- A mobile robot has a touch-sensitive hoop round its base, floating on soft rubber. If someone steps on the hoop, this part takes the weight.
- Datum: the top of the base plate at its edge. The plate is 9.5 mm thick and can be drilled.
- Above the part hangs a nylon skid, fixed under the hoop: underside 29.5 mm up, 12 mm wide across the edge and 44 mm along it, its middle 13.5 mm outside the edge. Its lower edges are chamfered by 1 mm.
- The hoop can shift by 13 mm in any level direction, and the skid with it.
- No contact until someone steps on the hoop; then it lands within 2 mm.
- Load: 400 N straight down, wherever the skid is. The skid may slide under load.
- 120 a year, indoors.

The skid may land anywhere from 32 mm outside the edge to 6 mm inside it. The top face runs from 26 mm outside to 6 mm inside. That holds the whole skid when the hoop is pushed in, and still 3 mm of its flat when the hoop is right out. The top is 28.0 mm high, which leaves a 1.5 mm gap.

The shape is a bracket in profile, so it is laser-cut from 12.7 mm plate and stands on edge. The underside slopes from the tip back to the plate's edge, following the bending moment. With 400 N at the very tip, the stress stays under 8 MPa. The thickness comes from the screws instead: two M5 threads from below, with almost 4 mm of metal on each side.

The skid slides on a cut edge, so the corners are rounded by 1.5 mm and the piece is tumbled smooth.

The model, in CadQuery:

```python
"""Bumper rest. Reaches out from the base plate's edge and takes a foot's weight on the hoop, wherever this has slid to.
z = 0 is the plate's top. y points inward, and the plate's edge is at y = 4."""

import cadquery as cq

PITCH = {2.5: 0.45, 3: 0.5, 4: 0.7, 5: 0.8, 6: 1, 8: 1.25, 10: 1.5}
BASE_Z, BASE_T, BASE_INSET = 46, 9.53, 4
BASE_TOP = BASE_Z + BASE_T
MOUNT_H = 30
TONGUE_T = 9.53
HOOP_Z = BASE_TOP + MOUNT_H + TONGUE_T
REST_T = 12.7
REST_FOOT = 34
REST_TOP = (-22, 10)
REST_NOSE = 8
REST_SCREWS = [(0, 12), (0, 27)]
SKID = (44, 12, 10)
SKID_GAP = 1.5


def tap(points, size, depth):
    """Blind tapped holes, up from z = 0, with the core drilled two pitches deeper."""
    thread = cq.Workplane("XY").pushPoints(points).circle(size / 2).extrude(depth)
    core = cq.Workplane("XY").pushPoints(points).circle((size - PITCH[size]) / 2).extrude(depth + 2 * PITCH[size])
    return thread.union(core)


top, (tip, heel) = HOOP_Z - SKID[2] - SKID_GAP - BASE_TOP, REST_TOP
rest = (
    cq.Workplane("YZ")
    .polyline([(BASE_INSET, 0), (REST_FOOT, 0), (REST_FOOT, top - REST_NOSE), (heel, top), (tip, top), (tip, top - REST_NOSE)])
    .close()
    .extrude(REST_T / 2, both=True)
    .edges("|X and (not <Z)")
    .fillet(1.5)
    .cut(tap(REST_SCREWS, 5, 13))
)

result = rest
```
